- Half of a hollow roller on the bumper strap of a pool cleaner; two halves make a roller, three rollers serve one cleaner.
- Datum: the roller's centre, with its axis along the strap.
- Strap: HDPE, 13 by 5 mm, edges rounded by 1.2 mm, running straight through. Its ends are 18 mm wide, so a finished roller can't be threaded on.
- At the centre the strap carries a round web, 21.4 mm across and 2.5 thick, which lies in a plane through the axis. The roller turns round it and is kept in place by it.
- Load: 20 N from a wall or a ladder, while rolling.
- Always under water, with chlorine; never opened again.
- 300,000 pieces a year.

The roller has to close round the strap, so it is split through its axis. At 300,000 a year both halves should come from one mould: turned over by 180°, the piece fits itself.

It is half a ball, 26 mm outside with a 2 mm wall. The inside is then 22 mm, which leaves 0.3 mm round the 21.4 mm web. The hole for the strap is 13.8 mm. Over its rounded edges the strap measures 13.3 mm corner to corner, so it turns free.

On one side of the rim stands a tongue over 80° of arc, and on the other lies a groove over 82°. They locate the halves along the strap, but across it only one way. The tongue's root is 0.3 mm oversize and melts in ultrasonic welding, which suits a joint that is never opened. Each tongue presses outward on the other half's wall, and both drive the halves the same way past each other: left free, they would slip about 0.3 mm sideways, and hardly anything would melt. So the welding nest needs a straight wall of 26.1 mm bore, slotted for the strap, which reaches 2 mm above the joint and holds both halves in line. They can then slip 0.1 mm at most, and 0.2 mm is left to melt.

Polypropylene welds well, slides on HDPE and stands chlorine. The dome is moulded on a core and parts at the welded face.

CAD program (CadQuery, mm):

```python
"""Roller half."""

import math

import cadquery as cq

weld_shear = 0.3  # interference of the ultrasonic shear joints, which melts in welding
roller_d = 26
roller_wall = 2
roller_bore = 13.8

r = roller_d / 2
r_in = r - roller_wall
bore_r = roller_bore / 2
x_out = math.sqrt(r**2 - bore_r**2)  # where the bore meets the outer sphere
x_in = math.sqrt(r_in**2 - bore_r**2)  # and the inner one

half = (
    cq.Workplane("XY")
    .moveTo(-x_out, bore_r)
    .threePointArc((0, r), (x_out, bore_r))
    .lineTo(x_in, bore_r)
    .threePointArc((0, r_in), (-x_in, bore_r))
    .close()
    .revolve(180, (0, 0, 0), (1, 0, 0))
)

# a tongue on one side and a groove on the other fit the like half, but stop it one way only across the strap; the tongue's root is oversize, to melt
tongue = (
    cq.Workplane("XZ")
    .polyline([(r - roller_wall, 0), (r - 1.05 + weld_shear, 0), (r - 1.1 + weld_shear, -0.5), (r - 1.2, -1), (r - roller_wall + 0.05, -1)])
    .close()
    .revolve(80, (0, 0, 0), (0, 1, 0))
    .rotate((0, 0, 0), (0, 0, 1), 50)
)
groove = (
    cq.Workplane("XZ")
    .polyline([(r - roller_wall - 1, 0), (r - 1.05, 0), (r - 1.15, 1.1), (r - roller_wall - 1, 1.1)])
    .close()
    .revolve(82, (0, 0, 0), (0, 1, 0))
    .rotate((0, 0, 0), (0, 0, 1), 229)
)

result = half.union(tongue).cut(groove)
```
